Every steering force of a hobby servo passes through this shaft, which swings ±90° and sees 1.47 N m at stall plus 73.5 N from the horn's link. With z 0 at its lower end, it is driven at 3.3:1 by a 10-tooth pinion (module 0.5, 25°, shift +0.25, centre 10.75 mm away, teeth from z 1.5 to 6.45), inside a round room of 17.5 mm; it rides on two 6 × 10 × 2.5 mm ball bearings, the lower at z 0 on a fixed post and the upper from z 8.9, and from z 6.45 to 8.55 a wheel of 14.72 mm turns about the pinion's axis. It also turns a sensor blade 1.99 × 3 mm (z 2.5 to 4.7), carries a 2.02 mm stop dowel at 5.9 mm radius up to z 8.2, runs in a 5 × 1 mm O-ring near z 12.3, and ends at z 16.9 in a 25-tooth, 5.9 mm spline 3.5 mm long with an M3 screw; 50,000 a year.

Gear and shaft are one piece, so no joint has to carry 1.47 N m. The 3.3:1 ratio gives 33 teeth, 17.25 mm over the tips.

The tooth force is 1.47 / 0.00825 = 178 N. On a 4.5 mm face the root sees 178 / (4.5 × 0.5) × 3 = about 240 MPa. Brass C360 yields near 310 MPa and machines quickly, so it will do, with little in hand.

The gear is turned from both ends, then hobbed. The lower bearing is pressed into a 9.99 mm seat in a 12 mm hub. A 6.5 mm collar carries the upper bearing and clears the neighbouring wheel by 0.14 mm.

The 5.1 mm neck serves the O-ring. Bored for M3, it sees about 64 MPa in torsion at stall.

The stop dowel is pressed 2.8 mm deep into a blind hole in the wheel. A milled slot 2 mm wide takes the sensor's blade.

CAD program (FreeCAD, mm):

```python
"""Output gear."""

import math
import FreeCAD as App
import Part
from FreeCAD import Vector


class Gear:
    def __init__(self, module, teeth, angle, shift, backlash):
        self.module = module
        self.teeth = teeth
        self.angle = angle
        self.shift = shift
        self.backlash = backlash


Z_BOSS = 41.5
LEAD_IN = 0.3
OUTPUT_WHEEL = Gear(0.5, 33, 25, -0.25, 0.0)
OUTPUT_B = 4.5
Z_OUTPUT_WHEEL = 29.6
EDGE = 0.1
BORE_LEAD = 0.15
SPLINE_TEETH, SPLINE_D, SPLINE_ROOT_D, SPLINE_LAND, Z_SPLINE_TOP = 25, 5.9, 5.3, 0.15, 45.0
SPLINE_CHAMFER = 0.25
HORN_THREAD, HORN_PITCH, HORN_THREAD_L, HORN_DRILL_L, HORN_CSK = 3.0, 0.5, 6.0, 7.5, 3.5
BEARING_WIDTH = 2.5  # MR106 above and below, static rating 218 N
Z_LOW_BEARING, Z_TOP_BEARING = 28.1, 37.0
JOURNAL_D, COLLAR_D, NECK_D, HUB_D = 5.99, 6.5, 5.1, 12.0
LOW_SEAT_D, RELIEF_D, RELIEF_H = 9.99, 8.5, 0.3
SLOT_W, SLOT_L, SLOT_H = 2.0, 4.4, 2.5  # takes the potentiometer's blade
STOP_RADIUS = 5.9
STOP_HOLE = 2.0
STOP_DEPTH = 2.8


def pitch_d(gear):
    return gear.module * gear.teeth


def base_d(gear):
    return pitch_d(gear) * math.cos(math.radians(gear.angle))


def tip_d(gear):
    return gear.module * (gear.teeth + 2 + 2 * gear.shift)


def root_d(gear):
    return gear.module * (gear.teeth - 2.5 + 2 * gear.shift)


def polar(radius, angle):
    return Vector(radius * math.cos(angle), radius * math.sin(angle), 0)


def half_tooth(gear, radius):
    """Half the angle that an involute tooth spans at this radius."""
    involute = lambda a: math.tan(a) - a
    angle, base = math.radians(gear.angle), base_d(gear) / 2
    thickness = gear.module * (math.pi / 2 + 2 * gear.shift * math.tan(angle)) - gear.backlash
    return thickness / pitch_d(gear) + involute(angle) - involute(math.acos(min(base / radius, 1)))


def flank(gear, tip):
    """Root, foot, middle and tip of one flank, as (radius, angle from the tooth's middle); under the base circle it is radial."""
    root = root_d(gear) / 2
    foot = max(root, base_d(gear) / 2)
    return [(r, half_tooth(gear, r)) for r in sorted({root, foot, (foot + tip / 2) / 2, tip / 2})]


def teeth_face(gear):
    """A spur gear's section, with a tooth on +X."""
    side, step = flank(gear, tip_d(gear)), 2 * math.pi / gear.teeth
    (root, at_root), (top, at_top) = side[0], side[-1]
    curves = []
    for k in range(gear.teeth):
        mid = k * step
        rising = [polar(r, mid - half) for r, half in side]
        falling = [polar(r, mid + half) for r, half in reversed(side)]
        if len(side) > 3:
            curves.append(Part.LineSegment(rising[0], rising[1]))
        curves.append(Part.Arc(*rising[-3:]))
        curves.append(Part.Arc(polar(top, mid - at_top), polar(top, mid), polar(top, mid + at_top)))
        curves.append(Part.Arc(*falling[:3]))
        if len(side) > 3:
            curves.append(Part.LineSegment(falling[2], falling[3]))
        curves.append(Part.Arc(polar(root, mid + at_root), polar(root, mid + step / 2), polar(root, mid + step - at_root)))
    return Part.Face(Part.Wire([curve.toShape() for curve in curves]))


def spline_points():
    """Corners of the output's serration."""
    step, land = 2 * math.pi / SPLINE_TEETH, SPLINE_LAND / SPLINE_D
    tooth = [(SPLINE_ROOT_D, (land - step) / 2), (SPLINE_D, -land), (SPLINE_D, land), (SPLINE_ROOT_D, (step - land) / 2)]
    return [polar(d / 2, k * step + angle) for k in range(SPLINE_TEETH) for d, angle in tooth]


def cone(d, angle=118):
    """Length of a drill's point."""
    return d / 2 / math.tan(math.radians(angle / 2))


def turned(profile, x=0.0):
    """Revolves a profile of (diameter, z) about an upright axis."""
    points = [Vector(x + d / 2, 0, z) for d, z in profile]
    face = Part.Face(Part.makePolygon(points + points[:1]))
    return face.revolve(Vector(x, 0, 0), Vector(0, 0, 1), 360)


def slot(length, width, height, z):
    """An upright slot along X with round ends."""
    r, c = width / 2, (length - width) / 2
    outline = Part.Wire([
        Part.LineSegment(Vector(-c, -r, z), Vector(c, -r, z)).toShape(),
        Part.Arc(Vector(c, -r, z), Vector(c + r, 0, z), Vector(c, r, z)).toShape(),
        Part.LineSegment(Vector(c, r, z), Vector(-c, r, z)).toShape(),
        Part.Arc(Vector(-c, r, z), Vector(-c - r, 0, z), Vector(-c, -r, z)).toShape(),
    ])
    return Part.Face(outline).extrude(Vector(0, 0, height))


OUT_WHEEL_0 = Z_OUTPUT_WHEEL - Z_LOW_BEARING
OUT_WHEEL_1 = OUT_WHEEL_0 + OUTPUT_B
OUT_COLLAR = Z_TOP_BEARING - Z_LOW_BEARING
OUT_NECK = OUT_COLLAR + BEARING_WIDTH + LEAD_IN
OUT_SPLINE = Z_BOSS - Z_LOW_BEARING
OUT_TOP = Z_SPLINE_TOP - Z_LOW_BEARING
OUT_SLOT = BEARING_WIDTH + RELIEF_H

tap_drill = HORN_THREAD - HORN_PITCH
gear = turned([(0, 0), (HUB_D - 2 * LEAD_IN, 0), (HUB_D, LEAD_IN), (HUB_D, OUT_WHEEL_0), (COLLAR_D, OUT_WHEEL_1), (COLLAR_D, OUT_COLLAR), (JOURNAL_D, OUT_COLLAR),
               (JOURNAL_D, OUT_NECK - LEAD_IN), (JOURNAL_D - 2 * LEAD_IN, OUT_NECK), (NECK_D, OUT_NECK), (NECK_D, OUT_SPLINE), (0, OUT_SPLINE)])
wheel = teeth_face(OUTPUT_WHEEL).extrude(Vector(0, 0, OUTPUT_B))
wheel.translate(Vector(0, 0, OUT_WHEEL_0))
gear = gear.fuse(wheel).removeSplitter()

corners = spline_points()
spline = Part.Face(Part.makePolygon(corners + corners[:1])).extrude(Vector(0, 0, OUT_TOP - OUT_SPLINE))
spline.translate(Vector(0, 0, OUT_SPLINE))
spline = spline.cut(turned([(SPLINE_D - 2 * SPLINE_CHAMFER, OUT_TOP), (SPLINE_D + 2 * EDGE, OUT_TOP - SPLINE_CHAMFER - EDGE), (SPLINE_D + 2 * EDGE, OUT_TOP)]))
gear = gear.fuse(spline).removeSplitter()

# Horn thread
z_thread, z_drill = OUT_TOP - HORN_THREAD_L, OUT_TOP - HORN_DRILL_L
gear = gear.cut(turned([(0, OUT_TOP), (HORN_CSK, OUT_TOP), (HORN_THREAD, OUT_TOP - (HORN_CSK - HORN_THREAD) / 2), (HORN_THREAD, z_thread), (tap_drill, z_thread), (tap_drill, z_drill),
                        (0, z_drill - cone(tap_drill))]))

# Lower bearing's seat, the potentiometer's slot and the stop pin's hole
gear = gear.cut(turned([(0, 0), (LOW_SEAT_D + 2 * LEAD_IN, 0), (LOW_SEAT_D, LEAD_IN), (LOW_SEAT_D, BEARING_WIDTH), (0, BEARING_WIDTH)]))
gear = gear.cut(Part.makeCylinder(RELIEF_D / 2, RELIEF_H, Vector(0, 0, BEARING_WIDTH)))
gear = gear.cut(slot(SLOT_L, SLOT_W, SLOT_H, OUT_SLOT)).removeSplitter()
slot_mouth = [e for e in gear.Edges
              if all(abs(v.Z - OUT_SLOT) < 1e-4 and math.hypot(v.X, v.Y) < SLOT_L / 2 for v in e.Vertexes)]
gear = gear.makeChamfer(LEAD_IN, slot_mouth)
z_pin = OUT_WHEEL_1 - STOP_DEPTH
gear = gear.cut(turned([(0, OUT_WHEEL_1), (STOP_HOLE + 2 * BORE_LEAD, OUT_WHEEL_1), (STOP_HOLE, OUT_WHEEL_1 - BORE_LEAD), (STOP_HOLE, z_pin + BORE_LEAD), (0, z_pin + BORE_LEAD - cone(STOP_HOLE))],
                       STOP_RADIUS))

result = gear.removeSplitter()
Part.show(result)
```
